If a winch rope goes slack it can jump off its drum. This part keeps the turns in their groove, in the tail of a camera crane's boom where no hand reaches.

- Datum: inner face of the boom's end cap, on the boom's centreline.
- Drum axis: horizontal, 95 mm ahead of the datum. The 4 mm ropes, as wound, measure 114 mm across. They leave forward from the top and bottom of the drum.
- The drum's inner end lies 33 mm to one side of centre; the boom's wall is 78 mm to the same side.
- Two M4 screws come through the cap 55 mm to that side, 15 mm above and below centre.
- The cap goes on last, straight along the boom, with this part on it.
- Load: the push of a slack rope only.
- 12 a year.

A rope of 4 mm cannot climb through a gap of 1 mm, so the keeper wraps the back of the drum at a radius of 58 mm, 1 mm outside the wound rope. It stops 10 mm short of the drum's axis. Up to there the hollow only widens, so the keeper slides over the drum with the end cap, and the ropes leave freely at top and bottom.

It is 42 mm wide, from 34 to 76 mm off centre, which fills the space between the drum's end and the wall with 2 mm left at the wall. The foot is 48 mm high; from there the body flares to 122 mm, with lips about 4 mm thick.

PA12 is kind to a rope that brushes it, and sintering makes the curved body without a mould. Screws would strip bare nylon, so two 5 mm holes take M4 heat-set inserts.

CAD program (CadQuery, mm):

```python
"""Rope keeper. On the tail cap; it lies 1 off the ropes round the back of the drum."""

import math

import cadquery as cq

OUTER = dict(rear=-1420)
ROPE_D = 4
WINCH_S = -1325
DRUM_PD = 110

KEEPER_SCREWS = [(-55, -15), (-55, 15)]


def bend(radius):
    """Setbacks of a 45 degree bend: along the straight side, and along each axis on the slope."""
    return radius * math.tan(math.pi / 8), radius * (1 - math.cos(math.pi / 4))


axis, r = WINCH_S - OUTER["rear"], (DRUM_PD + ROPE_D) / 2 + 1
side = KEEPER_SCREWS[0][0] + 21
flat_in, slope_in = bend(10)
flat_out, slope_out = bend(20)

keeper = (
    cq.Workplane("ZY", origin=(side, 0, 0))
    .moveTo(0, 0)
    .lineTo(0, 24)
    .lineTo(30 - flat_in, 24)
    .tangentArcPoint((30 + slope_in, 24 + slope_in), relative=False)
    .lineTo(axis - 28 - slope_out, r + 3 - slope_out)
    .tangentArcPoint((axis - 28 + flat_out, r + 3), relative=False)
    .lineTo(axis - 10, r + 3)
    .lineTo(axis - 10, 0)
    .close()
    .extrude(42)
    .mirror("XZ", union=True)
)

drum = cq.Workplane("ZY", origin=(side, 0, axis)).circle(r).extrude(42)
inserts = cq.Workplane("XY").pushPoints(KEEPER_SCREWS).circle(5 / 2).extrude(11)  # heat-set inserts

result = keeper.cut(drum).cut(inserts)
```
